On a small indoor four-wheel cart, the outer bearing of each rear half shaft needs a carrier on the frame. The axle runs crosswise 11 mm above the flat frame, which is 26 mm long there and ends 34 mm from the cart's centreline; its two M3 threads lie 27.8 mm out, 6.8 mm ahead of and behind the axle. The bearing is a flanged 6 × 12 × 4 mm type whose 13.6 × 0.8 mm flange faces inboard, with its inboard face 35.7 mm out. It takes shocks of 73 N up or down. A gearbox fills the space up to 21.5 mm out, and a turning hub brings an 8 mm nose up to the bearing and a 14 mm body to 42.5 mm out. Inboard, a 12 mm collar on the shaft stands against the bearing's inner ring and reaches in to 30.7 mm out; the shaft itself can shift inboard by less than 1 mm before the gearbox's drive cup stops it. Twenty a year.

The bearing sits beyond the frame's edge, so the support is an upright on a foot that reaches back inboard to the screws. I mill both from one block of acetal, which grips the bearing's steel ring: the seat is 11.94 mm for a 12 mm ring. Acetal creeps and that grip slackens, so it isn't what keeps the bearing in: the flange stops it outboard, and the shaft with its hub and collar lets it go less than 1 mm inboard.

The upright is 5.5 mm thick. The bearing's body fills 3.2 mm of it, and the rest surrounds the hub's nose, leaving 0.5 mm to the hub's body. That is too little: once the seat's grip has slackened, a push on the wheel can slide shaft, hub and bearing inboard until the gap is used up, and the turning hub rubs on the upright. The upright's outer face must move from 42 to 41.5 mm out. That leaves 1 mm, more than the shaft can shift, and an upright of 5 mm still holds all 3.2 mm of the bearing's body. A radius of 10.5 mm leaves a 4.5 mm wall round the seat.

The foot is 3 mm thick and uses the frame's full 26 mm. An upward 73 N bends it at the screw line: 73 × 9.9 / 29.4 = 25 MPa, well below acetal's yield of about 65. It starts 23 mm out, 1.5 mm clear of the gearbox. Fillets of 2.2 mm join the upright's sides to the foot.

The part in FreeCAD (millimetres):

```python
"""Axle support. The origin is on the axle, in the upright's inner face; y is up and z points to the frame's middle."""

import math

import FreeCAD as App
import Part
from FreeCAD import Vector

AXLE_RISE = 11  # axle above the frame
SIDES = (1, -1)  # both ways along x, ahead of and behind the axle
LEAD_IN = 0.3
ACETAL_GRIP = 0.06  # interference of a pin or bearing in acetal
CLEARANCE = {2: 2.2, 2.5: 2.7, 3: 3.2}
TAIL_L = 26
SUPPORT_Y = (23, 36.5, 42)  # inner edge of the foot, inner and outer face of the upright
SUPPORT_R, SUPPORT_FILLET = 10.5, 2.2
SUPPORT_FOOT_T = 3
SUPPORT_SCREW = (6.8, 27.8)
AXLE_BEARING = (6, 12, 4)  # MF126ZZ
AXLE_SEAT_D = AXLE_BEARING[1] - ACETAL_GRIP  # flange, collar and hub keep the bearing in


def support_outline():
    foot_top = SUPPORT_FOOT_T - AXLE_RISE
    fillet_x = SUPPORT_R + SUPPORT_FILLET
    fillet_y = foot_top + SUPPORT_FILLET
    fillet_mid = SUPPORT_FILLET * math.sqrt(0.5)

    right, left = [
        [
            Vector(side * SUPPORT_R, 0, 0),
            Vector(side * SUPPORT_R, fillet_y, 0),
            Vector(side * (fillet_x - fillet_mid), fillet_y - fillet_mid, 0),
            Vector(side * fillet_x, foot_top, 0),
            Vector(side * TAIL_L / 2, foot_top, 0),
            Vector(side * TAIL_L / 2, -AXLE_RISE, 0),
        ]
        for side in SIDES
    ]
    curves = [
        Part.Arc(right[0], Vector(0, SUPPORT_R, 0), left[0]),
        Part.LineSegment(left[0], left[1]),
        Part.Arc(left[1], left[2], left[3]),
        Part.LineSegment(left[3], left[4]),
        Part.LineSegment(left[4], left[5]),
        Part.LineSegment(left[5], right[5]),
        Part.LineSegment(right[5], right[4]),
        Part.LineSegment(right[4], right[3]),
        Part.Arc(right[3], right[2], right[1]),
        Part.LineSegment(right[1], right[0]),
    ]
    return Part.Face(Part.Wire([curve.toShape() for curve in curves]))


inner, face, outer = SUPPORT_Y
outline = support_outline()
support = outline.extrude(Vector(0, 0, face - outer))

# seat of a bearing MF126ZZ
support = support.cut(Part.makeCylinder(AXLE_SEAT_D / 2, outer - face, Vector(0, 0, face - outer)))
support = support.cut(Part.makeCone(AXLE_SEAT_D / 2, AXLE_SEAT_D / 2 + LEAD_IN, LEAD_IN, Vector(0, 0, -LEAD_IN)))

foot = Part.makeBox(TAIL_L, SUPPORT_FOOT_T, face - inner, Vector(-TAIL_L / 2, -AXLE_RISE, 0))
support = support.fuse(foot).removeSplitter()

for side in SIDES:
    start = Vector(side * SUPPORT_SCREW[0], -AXLE_RISE - 1, face - SUPPORT_SCREW[1])
    support = support.cut(Part.makeCylinder(CLEARANCE[3] / 2, SUPPORT_FOOT_T + 2, start, Vector(0, 1, 0)))

result = support
Part.show(result)
```
